Rejected brackets, 14 mm high lying flat, fall from the sorting lanes into a pan round our feeder bowl. This is the pan's outer wall, from 60° clockwise to −128°. Angles are about the bowl's axis, anticlockwise from +x; heights are from the bench.

- Pan floor: 304, edge radius 278.1, underside 275, top 276.9.
- An open ledge carries brackets at radius 231, from 354 high at 22° to 349 at −42°.
- From there on a fence, 2 to 10 mm inside the pan's edge, closes the lanes. Its lower edge is 319.5 high, and 300 beyond −107.5°.
- A tab from the fence reaches radius 278.1 at −48.5°, 319.5 to 346 high, and needs support.
- Operators reach two screws at −56° and −93°, 339.5 high, from outside.
- The fence takes two countersunk M4 screws through this wall, at −114.1° and −118.3°, 311 high. A tapped spacer on the fence fills the gap there; its holes are countersunk to 5.6 mm, as the heads reach 0.6 mm through the sheet.

It shakes ±0.59 mm at 95 Hz. 120 a year.

The wall does two jobs, so it has two heights. Beside the open ledge it is a guard: its top is at 374 mm and falls to about 368 at −47°, about 20 mm above the ledge all along. It ends just past the fence's tab, which is welded to it. Beyond that the fence keeps the brackets in, and a top at 316.5 leaves the adjusting screws free. That is still 39.6 mm above the floor, more than two layers.

It is 1.9 mm 304, laser cut and rolled, and TIG welded round the floor's edge. It weighs about 1 kg, so shaking puts 1.0 × 0.00059 × (2π × 95)² = 210 N on some 900 mm of joint, which is little.

The screw holes are drilled and countersunk after rolling. They are 6.5 mm wide under a 9 mm countersink. With a 4.5 mm hole the cone would need 2.25 mm of depth, more than the sheet has.

The model, in CadQuery:

```python
"""Pan wall. z = 0 is the pan floor's underside, 275 mm above the bench."""

import math
import cadquery as cq

SHEET = 1.9
PAN_R, PAN_Z, PAN_TOP = 280, 275, 316.5
PAN_IN = PAN_R - SHEET
PAN_START = 60
GUARD_END, GUARD_TOP, GUARD_END_TOP, GUARD_CHAMFER = -49.3, 374, 367.5, 10  # the pan wall's tall part
POCKET_ANGLES = (-128, -164)
FENCE_SCREWS, FENCE_SCREW_Z, FENCE_SCREW_HOLE, FENCE_SINK_D = (-114.1, -118.3), 311, 6.5, 9
FAR = 400


def polar(r, angle):
    return (r * math.cos(math.radians(angle)), r * math.sin(math.radians(angle)))


def facing(angle, r=0, z=0):
    """An upright plane that looks outward: x anticlockwise, y up."""
    return cq.Workplane(cq.Plane((*polar(r, angle), z), (*polar(1, angle + 90), 0), (*polar(1, angle), 0)))


def sector(inner, outer, start, end, low, high):
    """Part of a ring."""
    middle = (start + end) / 2
    return (
        cq.Workplane("XY", origin=(0, 0, low))
        .moveTo(*polar(inner, start))
        .threePointArc(polar(inner, middle), polar(inner, end))
        .lineTo(*polar(outer, end))
        .threePointArc(polar(outer, middle), polar(outer, start))
        .close()
        .extrude(high - low)
    )


def wedge(start, end, low, high):
    """All that lies between two angles."""
    return sector(20, FAR, start, end, low, high)


def corner(plane, *points, reach=15):
    """The corner to cut off a rolled strip, square to the strip."""
    return plane.polyline(points).close().extrude(reach, both=True)


tall, fall = GUARD_TOP - PAN_Z, GUARD_TOP - GUARD_END_TOP
half = PAN_R * math.sin(math.radians(-GUARD_END / 2))
wall = (
    sector(PAN_IN, PAN_R, PAN_START, POCKET_ANGLES[0], 0, tall)
    .cut(wedge(GUARD_END, POCKET_ANGLES[1], PAN_TOP - PAN_Z, tall))
    .cut(corner(facing(GUARD_END / 2, PAN_R, tall), (half, 0), (-half - 1, 0), (-half - 1, -fall), reach=40))
    .cut(corner(facing(GUARD_END, PAN_R, tall - fall), (-1, 2), (GUARD_CHAMFER + 2, 2), (-1, -GUARD_CHAMFER - 1)))
)
for a in FENCE_SCREWS:
    wall = (
        wall.copyWorkplane(facing(a, PAN_R, FENCE_SCREW_Z - PAN_Z))
        .pushPoints([(0, 0)])
        .cskHole(FENCE_SCREW_HOLE, FENCE_SINK_D, 90, 5)  # ISO 10642 M4; the wide hole leaves a land in the sheet
    )

result = wall
```
